Screws and tools get dropped on a student shake table, and a small box of electronics stands on its base. This part is the top of that box.

- It lies on a plastic frame, 66 x 54 mm outside with 3 mm corner radii, and 12.7 mm high.
- M3 button-head screws, 20 mm long, pass through it on a 57 x 45 mm rectangle. Below it they cross the frame and a 1.6 mm board, and need about 4 mm of thread in the standoffs beneath.
- On one side the frame has a 40 mm gap for a socket, whose top lies 0.2 mm below the frame's upper edge.
- It comes off for service with a hex key.

A flat sheet does this job, because the frame already provides the walls. I use 1.5 mm 5052 aluminium, laser-cut and anodised. It bridges the 40 mm gap over the socket without a rib; a rib would not fit, with only 0.2 mm free beneath.

The thickness also suits the screws. After 1.5 mm of lid, 12.7 mm of frame and 1.6 mm of board, a 20 mm screw has 4.2 mm left for its standoff.

The outline follows the frame, so no edge overhangs to catch a lead. Four 3.4 mm holes let the screws find their standoffs. There are no bends and no threads, and the lid fits either way up.

The model, in OpenSCAD:

```openscad
// Interface lid.

$fn = 96;

CLEAR_3 = 3.4;
SHEET_T = 1.5;
BOX_W = 66;
BOX_L = 54;
BOX_R = 3;
BOX_HOLES = [57, 45];
SIDES = [-1, 1];

module corners(w, l) {
    for (i = SIDES, j = SIDES)
        translate([i * w / 2, j * l / 2])
            children();
}

module rounded_rectangle(w, l, r) {
    offset(r = r)
        square([w - 2 * r, l - 2 * r], center = true);
}

linear_extrude(height = SHEET_T)
    difference() {
        rounded_rectangle(BOX_W, BOX_L, BOX_R);
        corners(BOX_HOLES[0], BOX_HOLES[1])
            circle(d = CLEAR_3);
    }
```
